- Start button of a mains hand tool, pressed by the thumb and held while the tool runs.
- Heights are measured from the tool's axis.
- Opening in the housing: 8.2 × 6.7 mm with round ends, long side along the tool. The wall's inner face is round, 23 mm from the axis. A rim round the opening rises to 28.4 mm, and a flat bench must not reach the button.
- Microswitch below: plunger top at 19.5 mm, 1.2 mm wide across the tool, 2.5 N. It trips within 0.8 mm of travel; the case's top is at 18.7 mm.
- The switch must open safely whatever the mouldings' tolerances.
- The button must not fall out. It goes in from inside, before the switch.
- Full thumb force: 50 N. Make 5,000 a year.

The button is an 8 × 6.5 mm cap with 0.1 to 0.2 mm of play on each side in its opening. Its top lies at 28.2 mm, 0.2 mm below the rim, out of a bench's reach.

- A flange 1 mm wider all round traps it behind the wall. Its outer face follows the round bore, so it seats evenly.
- A stem ends at 19.9 mm, 0.4 mm above the plunger. This play takes up the tolerances, so the switch can open. The full stroke is 1.2 mm.
- The stem is 5 mm wide, so at the end of the stroke it lands on the switch's case on both sides of the plunger. There 50 N gives about 13 MPa, well below what ABS stands.

It is injection moulded in flame-retardant ABS, because it sits over a live switch. The inside is hollow, with 1.2 mm side walls, so that the visible top does not sink.

The model, in build123d:

```python
"""Button. X is the height from the tool's axis; Z runs rearward along that axis, from the housing's front end."""

from math import radians, tan
from build123d import *

DRAFT, CORE_DRAFT = 0.6, 1
ROOT = 0.6
BORE_R = 23.15
MOTOR_FACE = 18
MOTOR_L = 67
BULKHEAD = MOTOR_FACE + MOTOR_L
BUTTON_Z = 11
BUTTON_L = 8
BUTTON_W = 6.5
BUTTON_TOP = 28.2
BUTTON_FLANGE = 21
BUTTON_STEM = (5, 1.2)
PLUNGER_TOP = 19.5
BUTTON_PLAY = 0.4


def lean(length, angle=DRAFT):
    return length * tan(radians(angle))


def turned(points, rounds=None):
    """A solid of revolution about Z from (radius, z) corners; rounds: {corner's index: radius}."""
    with BuildPart(mode=Mode.PRIVATE) as body:
        with BuildSketch(Plane.XZ) as section:
            Polygon(*points, align=None)
            for corner, radius in (rounds or {}).items():
                fillet(section.vertices().sort_by_distance(points[corner])[0], radius)
        revolve(axis=Axis.Z)
    return body.part


def peg(d, start, end, angle=DRAFT, edge=0):
    """A drafted round along Z, d across at start, narrowing toward end, where its edge may be rounded."""
    return turned([(0, start), (d / 2, start), (d / 2 - lean(abs(end - start), angle), end), (0, end)], edge and {2: edge})


def housing_bore():
    return peg(2 * BORE_R, 0, BULKHEAD, CORE_DRAFT, ROOT)


def button_place(x):
    return Plane.YZ.offset(x).shift_origin((x, 0, BUTTON_Z))


def button_outline(wider=0):
    return SlotOverall(BUTTON_L + 2 * wider, BUTTON_W + 2 * wider, rotation=90)


roof = BUTTON_TOP - 1.6
with BuildPart() as button:
    with BuildSketch(button_place(BUTTON_FLANGE)):
        button_outline(1)
    extrude(amount=3)
    add(housing_bore(), mode=Mode.INTERSECT)
    with BuildSketch(button_place(BUTTON_FLANGE)):
        button_outline()
    extrude(amount=BUTTON_TOP - BUTTON_FLANGE, taper=DRAFT)
    fillet(button.faces().sort_by(Axis.X)[-1].edges(), 0.8)
    with BuildSketch(button_place(BUTTON_FLANGE)):
        button_outline(-1.2)
    extrude(amount=roof - BUTTON_FLANGE, taper=DRAFT, mode=Mode.SUBTRACT)
    with BuildSketch(button_place(roof)):
        Rectangle(*BUTTON_STEM)
    extrude(amount=PLUNGER_TOP + BUTTON_PLAY - roof, taper=DRAFT)

result = button.part
```
